Connect a robot's wrist housing to its elbow bend. Zero is the wrist's port face, 79.4 mm across, with a 52 mm pilot bore 4.5 deep, eight M3 threads 6.5 deep on a 62 mm circle from 22.5°, and a 3 mm dowel standing 4 mm at 90°.

The bend's skin ends at 134 mm, also 79.4 across. From it a spigot of 71.95 mm reaches back to 124 mm. Through the spigot come eight M4 screws, 8 mm long beyond it, on a 34 mm circle from 0°. That circle and a 25 mm cable hole are centred 8 mm off the axis, at 0°. The spigot also has a 3 mm dowel hole 31 mm off the axis at 270°.

The wrist goes on first, the bend after it. Bending reaches 105 N m. 1,000 a year; the foundry's dies have no side slides.

Both neighbours need a flange inside the tube, so I sand cast tube and flanges as one piece of A356 and machine the ends. The outside is 79.4 mm and the bore 71, a wall of 4.2 mm.

The wrist flange is 5 mm thick, with a 51.95 mm spigot for the port. The root flange lies at 114 to 124 mm. Its 10 mm takes the full 8 mm of each M4 screw. Above it the tube is bored to 72 mm for the bend's spigot, and ends 0.2 mm short of the bend's skin, so that the spigot bears and the skins don't.

The root flange would block the way to the wrist's screws. Eight holes of 8.5 mm, in line with them, let each M3 screw and its driver through.

The ring at the 72 mm bore is thinnest, but it ends free beyond the root flange and carries no bending. The weakest ring that does is at the 71 mm bore: 105 N m over 17,700 mm³ gives 5.9 MPa.

The part in CadQuery (millimetres):

```python
"""Forearm tube. One casting with a flange inside each end. The wrist's screws are set and driven through eight holes in the root flange."""

import math
import cadquery as cq

FOREARM = 240
CLEAR = {2.5: 2.9, 3: 3.4, 4: 4.5, 5: 5.5, 6: 6.6}
SLIP = 0.05
LEAD_IN = 0.5
EDGE_BREAK = 0.3
DOWEL_L = 8
DOWEL_TIGHT = 2.98
DOWEL_FREE = 3.02
REAM_STOCK, REAM_ROOM = 0.2, 1
PORT_STEP = 0.6
PILOT_H = 4
POCKET_BLEND = 2.5

D = 80
PORT_X = 48
PORT_PCD = 62
PILOT_D = 52
PORT_D = D - PORT_STEP
FOOT_T = 5
SEAT_DEPTH = 2
BEND_RUN = 58
SPIGOT_D = 72
SPIGOT_L = 10
ROOT_PCD = 34
ROOT_BORE = 25
ROOT_T = 10
FORE_SEAM = 0.2
ROOT_SHIFT = 8  # screws and cable hole lie off the forearm's axis, toward the bend's open end, through which a torque wrench reaches every head
FORE_L = FOREARM - BEND_RUN - PORT_X
ROOT_Z = FORE_L - SPIGOT_L
FORE_BORE, WRIST_BORE, WRIST_SEAT, ACCESS_D = 71, 46, 69, 8.5


def chamfered(corners):
    """The points of an outline of (radius, z) or (radius, z, chamfer)."""
    points = []
    for k, (r, z, *chamfer_size) in enumerate(corners):
        for near in (corners[k - 1], corners[(k + 1) % len(corners)]) if chamfer_size else ():
            share = chamfer_size[0] / math.hypot(near[0] - r, near[1] - z)
            points.append((r + (near[0] - r) * share, z + (near[1] - z) * share))
        if not chamfer_size:
            points.append((r, z))
    return points


def fore_tube_section():
    pilot, eye = (PILOT_D - SLIP) / 2, WRIST_BORE / 2
    seat, end, under = SPIGOT_D / 2, FORE_L - FORE_SEAM, ROOT_Z - ROOT_T
    return [
        (FORE_BORE / 2, FOOT_T + SEAT_DEPTH + 1),
        (WRIST_SEAT / 2, FOOT_T + SEAT_DEPTH),
        (WRIST_SEAT / 2, FOOT_T),
        (eye, FOOT_T),
        (eye, -PILOT_H, LEAD_IN),
        (pilot, -PILOT_H, LEAD_IN),
        (pilot, 0),
        (PORT_D / 2, 0, EDGE_BREAK),
        (PORT_D / 2, end, EDGE_BREAK),
        (seat, end, LEAD_IN),
        (seat, ROOT_Z),
        (0, ROOT_Z),
        (0, under),
        (FORE_BORE / 2, under, POCKET_BLEND),
    ]


foot = cq.Workplane("XY", origin=(0, 0, FOOT_T))
root = cq.Workplane("XY", origin=(0, 0, ROOT_Z))
root_eye = cq.Workplane("XY", origin=(ROOT_SHIFT, 0, ROOT_Z))

result = (
    cq.Workplane("XZ")
    .polyline(chamfered(fore_tube_section()))
    .close()
    .revolve(360, (0, 0, 0), (0, 1, 0))
    .copyWorkplane(foot)
    .polarArray(PORT_PCD / 2, 22.5, 360, 8)
    .hole(CLEAR[3], FOOT_T)
    .copyWorkplane(foot)
    .pushPoints([(0, PORT_PCD / 2)])
    .hole(DOWEL_FREE, FOOT_T)
    .copyWorkplane(root_eye)
    .pushPoints([(0, 0)])
    .cskHole(ROOT_BORE, ROOT_BORE + 2 * LEAD_IN, 90, ROOT_T)
    .copyWorkplane(root)
    .polarArray(PORT_PCD / 2, 22.5, 360, 8)
    .hole(ACCESS_D, ROOT_T + POCKET_BLEND)
    .copyWorkplane(root_eye)
    .polarArray(ROOT_PCD / 2, 0, 360, 8)
    .hole(4, ROOT_T)
    .copyWorkplane(root)
    .pushPoints([(0, -PORT_PCD / 2)])
    .hole(DOWEL_TIGHT, DOWEL_L / 2)
    .copyWorkplane(root)
    .pushPoints([(0, -PORT_PCD / 2)])
    .hole(round(DOWEL_TIGHT) - REAM_STOCK, DOWEL_L / 2 + REAM_ROOM)
)
```
